Users of a dosing pump take its glass cylinder out for cleaning, often with wet gloves, and this nut is all that holds it down; 300 are needed a year. With heights from the pump's cover, a fixed M42 × 1.5 male thread runs from 2.5 to 10.5 mm, and the nut must press on a plastic sleeve's flange, 38 mm across, whose top lies at 16 mm, while the sleeve's 30 mm tube passes up through it. Liquid pressure lifts the sleeve with up to 350 N, acids and alkalis drip on the nut, leaks must be able to run out below it, and a 34 mm valve stands with its axis 52 mm behind.

Grip and chemicals matter more than strength here. Polypropylene stands the acids and doesn't seize on a metal thread. At 350 N its 3.5 mm lip is sheared with 350 / (π × 38 × 3.5) = 0.8 MPa, so plastic is strong enough.

The nut is 49 mm across, which leaves 10.5 mm to the valve for fingertips. Sixteen flutes, 1.3 mm deep, give wet gloves a hold; 2.2 mm of wall remains between them and the thread. They stop 4 mm above the lower edge, which stays a full ring.

It starts 1.5 mm above the cover, so a leak can run out and be seen. The thread engages over the fixed one's whole length, and above it the bore clears the flange. Bore, thread and lip are turned in one chucking, so the lip presses evenly, and the flutes are plunged on a mill.

The part in CadQuery (millimetres):

```python
"""Ring nut. Its lower edge lies at z = 0, which is 1.5 mm above the pump's cover."""

import cadquery as cq

LEAD_IN = 0.4
seat_d = 42
ring_d = 49
ring_h = 18
ring_lip = 3.5
ring_flutes = 16
flute_d = 6
flute_depth = 1.3
flute_len = 14
sleeve_d = 30

lip_z = ring_h - ring_lip
ring_r = ring_d / 2
seat_r = seat_d / 2
relief_r = (seat_d - 1.6) / 2
bore_r = (sleeve_d + 0.4) / 2

nut = (
    cq.Workplane("XZ")
    .moveTo(seat_r, 0)
    .lineTo(ring_r - 0.8, 0)
    .lineTo(ring_r, 0.8)
    .lineTo(ring_r, ring_h - 1.5)
    .tangentArcPoint((ring_r - 1.5, ring_h), relative=False)
    .lineTo(bore_r + LEAD_IN, ring_h)
    .lineTo(bore_r, ring_h - LEAD_IN)
    .lineTo(bore_r, lip_z)
    .lineTo(relief_r, lip_z)
    .lineTo(relief_r, lip_z - 3)
    .lineTo(seat_r, lip_z - 3)
    .close()
    .revolve(360, (0, 0), (0, 1))
)

flutes = (
    cq.Workplane("XY", origin=(0, 0, ring_h))
    .polarArray(ring_r + flute_d / 2 - flute_depth, 0, 360, ring_flutes)
    .circle(flute_d / 2)
    .extrude(-flute_len)
)

result = nut.cut(flutes)
```
